A flexible wall parts air from liquid in a pump and is pushed to and fro 200 times a minute. Datum: its axis and the plane of its rim.

- Rim: two covers, each with a groove 12 mm wide and 4.25 deep at a radius of 107 mm. From 101 mm inward they clamp with a 2.4 mm gap, ending in 4 mm rounded lips, at 92 mm on the liquid side and 96 mm on the air side.
- Centre: two plates of 58 mm radius with 4 mm rounded edges, 2.4 mm apart, round a 20 mm spigot. The air side plate has a groove 6.5 mm wide and 1.7 deep at a radius of 48 mm.
- The plates move 25 mm each way from the rim's plane.
- A woven nylon ply, 0.5 mm thick and good for 100 N/mm, is moulded in and carries the pressure. It hardly stretches.
- Up to 8 bar across it when the pump runs dry.
- Oils, oil-based paints, slurries, 60 °C.
- 10,000 a year.

Between the clamped flats, from 54 to 96 mm in radius, there are only 42 mm. A flat web would have to reach about 49 mm at the end of the stroke, 17% more, and the ply cannot. The web therefore has one round fold standing toward the liquid, which rolls out as the plates move. It leaves an estimated tenth of slack at full stroke.

Nitrile stands up to oils at 60 °C. It is compression moulded over the ply, which lies in the middle of the 3 mm thickness. The parting line stays off the sealing bands.

At the rim a 10 mm bead sits in 8.5 mm of groove, squeezed 15%, with room at its sides to bulge. The flat parts go from 3 to 2.4 mm, or 20%. A smaller bead on the air side, standing 2 mm proud, locks into the plate's groove and keeps the centre from creeping out. The hole is 20.4 mm, an easy fit on the spigot.

CAD program (OpenSCAD, mm):

```openscad
// Diaphragm.

$fn = 240;

RUBBER = 3;
PLY = 0.5;
PLATE_R = 58;
SPIGOT_R = 10;
BEAD_R = 107;
BEAD_D = 10;
CHAMBER_R = 96;
CLAMP_EDGE = 4;
ANCHOR_R = 48;
ANCHOR_D = 4;
LIP_R = CHAMBER_R - CLAMP_EDGE;
ROLL_R = CLAMP_EDGE + RUBBER / 2;
DIAPHRAGM_HOLE_R = SPIGOT_R + 0.2;
FOLD = [[PLATE_R - 0.5, 0, ROLL_R], [75, 28, 15], [LIP_R + 0.5, 0, ROLL_R]];  // the convolution's corners: radius, height, bend; it keeps a tenth of slack at the stroke's ends

ARC_STEP = 4;  // degrees
eps = 0.01;

function arc(x, z, radius, start, end) =
    let (steps = ceil(abs(end - start) / ARC_STEP))
    [for (i = [0 : steps])
        let (a = start + (end - start) * i / steps)
        [x + radius * sin(a), z + radius * cos(a)]];

// The points of the bends, on the face that lies rise above the web's middle.
function bends(rise) =
    let (
        inner = FOLD[0][0],
        roll = FOLD[0][2],
        crown = FOLD[1][0],
        height = FOLD[1][1],
        bend = FOLD[1][2],
        outer = FOLD[2][0],
        slope = atan2(height, crown - inner),
        setback = roll * tan(slope / 2)
    )
    concat(
        arc(inner - setback, roll, rise - roll, 0, -slope),
        arc(crown, height - bend / cos(slope), bend + rise, -slope, slope),
        arc(outer + setback, roll, rise - roll, slope, 0)
    );

function reversed(points) = [for (i = [len(points) - 1 : -1 : 0]) points[i]];

// The profile of the diaphragm's web, from its hole to the middle of the rim bead.
module folded(thickness, hole_r = DIAPHRAGM_HOLE_R) {
    half = thickness / 2;
    polygon(concat(
        [[hole_r, -half]],
        bends(-half),
        [[BEAD_R, -half], [BEAD_R, half]],
        reversed(bends(half)),
        [[hole_r, half]]
    ));
}

// Woven nylon, 100 N/mm each way, which carries the pressure from bead to bead.
module diaphragm_ply() {
    folded(PLY, DIAPHRAGM_HOLE_R - eps);
}

module diaphragm() {
    rotate_extrude()
        difference() {
            union() {
                translate([BEAD_R, 0])
                    circle(d = BEAD_D, $fn = 96);
                translate([ANCHOR_R, -RUBBER / 2])
                    circle(d = ANCHOR_D, $fn = 96);
                folded(RUBBER);
            }
            diaphragm_ply();
        }
}

diaphragm();
```
